- Keeps the battery pack of a robot vacuum cleaner from rattling in its pocket.
- Datum: the pocket's flat roof, above the pack's middle.
- The pack's top is a rounded ridge, 19.4 mm in diameter and 134 mm long. Its crown lies 1.6 mm below the roof.
- The pack weighs 0.34 kg and can shift by up to 1.6 mm lengthwise and 0.3 mm sideways.
- The roof is about 39 mm wide between its corner radii. A socket begins 67 mm from the middle, at one end.
- The pack is pushed in from below and changed a few times in the robot's life; the pad stays in the pocket.
- 200,000 a year.

The gap is 1.6 mm and varies with the pack's shrink wrap and the mouldings, so the filler has to be soft. I use a plain foam strip, 2.5 mm thick. At the crown it is squeezed by 0.9 mm, about a third, and so still presses if the gap grows by a few tenths. The force on the pack is to be tested with the foam chosen.

A round ridge sinking 0.9 mm into a flat pad touches it over 2 × √(9.7² − 8.8²) = 8.2 mm. The strip is 14 mm wide, which leaves about 3 mm on each side for the pack's play and for careless placing.

It is 120 mm long: most of the pack, and 7 mm clear of the socket. Corners of 1 mm suit a steel-rule die. The strip is glued to the roof.

CAD program (OpenSCAD, mm):

```openscad
// Battery pad. z = 0 is its underside, which faces the pack; its top, at z = 2.5, is glued to the pocket's roof.

$fn = 96;

PACK_PAD = [120, 14, 2.5];
corner_r = 1;

module patch(w, h, r) {
    offset(r = r)
        square([w - 2 * r, h - 2 * r], center = true);
}

linear_extrude(height = PACK_PAD[2])
    patch(PACK_PAD[0], PACK_PAD[1], corner_r);
```
